A small brushed motor sits in a plastic case and must stay pressed forward against its gear frame, although its worm pulls and pushes along the shaft with up to 11 N. The pad fills the gap behind it. The can is 24.2 mm across with two flats 18.3 mm apart; its rear cap is 1 mm smaller each way, 23.2 mm across and 17.3 mm over the flats, and the case's shoulder lies 3 mm behind the cap's face. From the middle of that face stand an 8 mm bush and, 8 mm to either side along the flats, two solder tabs 2.4 mm wide and 3.5 mm long; all must stay free. The motor gets warm, and the case's length scatters by a few tenths. Twenty are needed a year.

The gap scatters, so the pad has to be soft enough to take that up and still push harder than 11 N. I use firm silicone foam, which stands the motor's warmth.

It is 4 mm thick and is squeezed to 3 mm, by a quarter. The outline follows the can with its flats. A slot 18 x 9 mm clears the bush and both tabs, and leaves about 250 mm² of foam, of which the smaller rear cap presses about 215 mm². At roughly 0.1 MPa that gives 21.5 N, nearly twice the thrust; the foam's stiffness should be checked on the first sheet.

The shape is flat, so a laser cuts it from sheet with no die to pay for.

The part in CadQuery (millimetres):

```python
"""Motor pad. At its free thickness; the window clears the motor's rear bush and tabs."""

import cadquery as cq

MOTOR_D = 24.2
MOTOR_FLATS = 18.3
PAD_T = 4
PAD_WINDOW = (18, 9)


pad = (
    cq.Workplane("XY")
    .circle(MOTOR_D / 2)
    .extrude(PAD_T)
    .intersect(cq.Workplane("XY").rect(2 * MOTOR_D, MOTOR_FLATS).extrude(PAD_T))
    .cut(cq.Workplane("XY").slot2D(*PAD_WINDOW).extrude(PAD_T))
)

result = pad
```
